A 6 mm carbon guard rod hangs under a flying robot's motor plate, its axis 11.5 mm below the plate, and this part holds it at two places 38 mm apart with 80 N cable ties, 2.5 x 1 mm. Take x along the rod, y across it, and the ties at x = -21 and 17: 4.8 mm sleeves come down from the plate at those x and y = 9.5, ending 4.9 mm below it. An M3 screw through each sleeve, with a 7 mm washer and a lock nut under the part, holds it to the plate. Two collars on the rod, 8.4 mm across and 4 mm long, stop it lengthwise against the seats' inner ends, at x = -16.5 and 12.5. A second 6 mm rod, 4.5 mm below the plate, crosses at x = -32.8 and 76.5° to the first, and the motor's air holes lie within 12 mm of (-6, 19). A bad landing puts 220 N sideways on either sleeve; three are needed a year.

Both seats stand on one beam, 9 mm wide and 7 mm deep, so they stay in line and the part goes on as one piece. The beam stops at y = 4.5, clear of the air holes, and its underside passes the collars with 0.3 mm to spare. At each end a block reaches down to the rod, with a seat 1.2 mm deep that flares at its ends so the rod can rock.

Each tie runs through a 3 x 1.4 mm tunnel behind its seat, with 3.5 mm of plastic between them, and never touches the plate. Two ears, 5 mm thick and 10 mm round, take the sleeves in 5.0 mm holes. At 220 N the bearing pressure is 220/(4.8 x 4.3) = 11 MPa, which solid ABS carries. The nearer ear passes the second rod with 1.3 mm to spare.

Curved tunnels and three pieces a year point to printing, with the flat plate face on the bed.

The model, in FreeCAD:

```python
"""Guard saddle. Stands the cross rod off the motor plate, so that it passes under the long rod. Each tie runs through a tunnel behind its seat.
The origin lies on the cross rod's axis, and z points up to the plate, whose underside is at CROSS_DROP."""

from math import acos, atan2, cos, hypot, pi, sin
import FreeCAD as App
import Part
from FreeCAD import Vector

ROD_D = 6
ROD_GAP = 1.5  # the long rod stands off the plate, so that it can flex and ties pass over it
LONG_DROP = ROD_GAP + ROD_D / 2
CROSS_GAP = 1  # between the guard rods, so that the cross rod doesn't lever on the long one
CROSS_DROP = LONG_DROP + ROD_D + CROSS_GAP
SLEEVE_HOLE = 5
LEAD_IN = 0.3
CROSS_TIES = (-21, 17)
SADDLE_LENGTH, SADDLE_LIP, SADDLE_WAIST, SADDLE_FLARE = 9, 1.8, 5, 0.3
CHANNEL_WIDTH, CHANNEL_DEPTH, CHANNEL_PITCH = 3, 1.4, 8  # each tie runs up open grooves in its block's sides and through a closed tunnel, clear of the plate
BEAM_WIDTH, BEAM_DEPTH, TUNNEL_BEND = 9, 7, 2  # the cross rod's two seats stand on one beam
EAR_D = 10
EAR_THICK = 5
EAR_REACH = 9.5
TUNNEL = CROSS_DROP - EAR_THICK


def seat():
    """The rod's room in a saddle. It flares toward both ends, so that a bending rod rocks in it and doesn't prise."""
    r, end = ROD_D / 2, SADDLE_LENGTH / 2
    points = [(-end, 0), (end, 0), (end, -r - SADDLE_FLARE), (SADDLE_WAIST / 2, -r), (-SADDLE_WAIST / 2, -r), (-end, -r - SADDLE_FLARE), (-end, 0)]
    profile = Part.Face(Part.makePolygon([Vector(x, 0, z) for x, z in points]))
    return profile.revolve(Vector(0, 0, 0), Vector(1, 0, 0), 360)


def rod_loop(top, bend):
    """What a rod's tie is drawn round: the rod, the saddle's lips, and two bends at the top of its channel."""
    half = (CHANNEL_PITCH - CHANNEL_DEPTH) / 2
    return [(0, 0, ROD_D / 2), (half, SADDLE_LIP, 0), (half - bend, top - bend, bend), (bend - half, top - bend, bend), (-half, SADDLE_LIP, 0)]


TUNNEL_LOOP = rod_loop(TUNNEL, TUNNEL_BEND)


def taut(round_things, grow):
    """The area within a band that is drawn taut round circles (y, z, radius), listed anticlockwise."""
    ways = [atan2(b[1] - a[1], b[0] - a[0]) - acos((a[2] - b[2]) / hypot(b[0] - a[0], b[1] - a[1])) for a, b in zip(round_things, round_things[1:] + round_things[:1])]
    on = lambda c, way: Vector(0, c[0] + (c[2] + grow) * cos(way), c[1] + (c[2] + grow) * sin(way))
    edges = []
    for k, circle in enumerate(round_things):
        turn = (ways[k] - ways[k - 1]) % (2 * pi)
        if circle[2] + grow:
            edges.append(Part.Arc(on(circle, ways[k - 1]), on(circle, ways[k] - turn / 2), on(circle, ways[k])).toShape())
        edges.append(Part.LineSegment(on(circle, ways[k]), on(round_things[(k + 1) % len(round_things)], ways[k])).toShape())
    return Part.Face(Part.Wire(edges))


def band(round_things, width, thick):
    outer = taut(round_things, thick).translated(Vector(-width / 2, 0, 0)).extrude(Vector(width, 0, 0))
    inner = taut(round_things, 0).translated(Vector(-width, 0, 0)).extrude(Vector(2 * width, 0, 0))
    return outer.cut(inner)


first, last = CROSS_TIES
part = Part.makeBox(last - first, BEAM_WIDTH, BEAM_DEPTH, Vector(first, -BEAM_WIDTH / 2, CROSS_DROP - BEAM_DEPTH))
for x in CROSS_TIES:
    saddle = Part.makeBox(SADDLE_LENGTH, BEAM_WIDTH, CROSS_DROP - SADDLE_LIP, Vector(x - SADDLE_LENGTH / 2, -BEAM_WIDTH / 2, SADDLE_LIP))
    ear = Part.makeBox(SADDLE_LENGTH, EAR_REACH, EAR_THICK, Vector(x - SADDLE_LENGTH / 2, 0, TUNNEL))
    ear = ear.fuse(Part.makeCylinder(EAR_D / 2, EAR_THICK, Vector(x, EAR_REACH, TUNNEL))).removeSplitter()
    part = part.fuse(saddle).removeSplitter().fuse(ear).removeSplitter()

for x in CROSS_TIES:
    part = part.cut(Part.makeCylinder(SLEEVE_HOLE / 2, EAR_THICK + 2, Vector(x, EAR_REACH, TUNNEL - 1)))
    part = part.cut(Part.makeCone(SLEEVE_HOLE / 2, SLEEVE_HOLE / 2 + LEAD_IN, LEAD_IN, Vector(x, EAR_REACH, CROSS_DROP - LEAD_IN)))
    part = part.cut(seat().translated(Vector(x, 0, 0)))
    part = part.cut(band(TUNNEL_LOOP, CHANNEL_WIDTH, CHANNEL_DEPTH).translated(Vector(x, 0, 0)))
    for side in (-1, 1):
        corner = Vector(x - CHANNEL_WIDTH / 2, side * BEAM_WIDTH / 2 - CHANNEL_DEPTH / 2, 0)
        part = part.cut(Part.makeBox(CHANNEL_WIDTH, CHANNEL_DEPTH, TUNNEL, corner))  # the tunnels' mouths

result = part.removeSplitter()
Part.show(result)
```
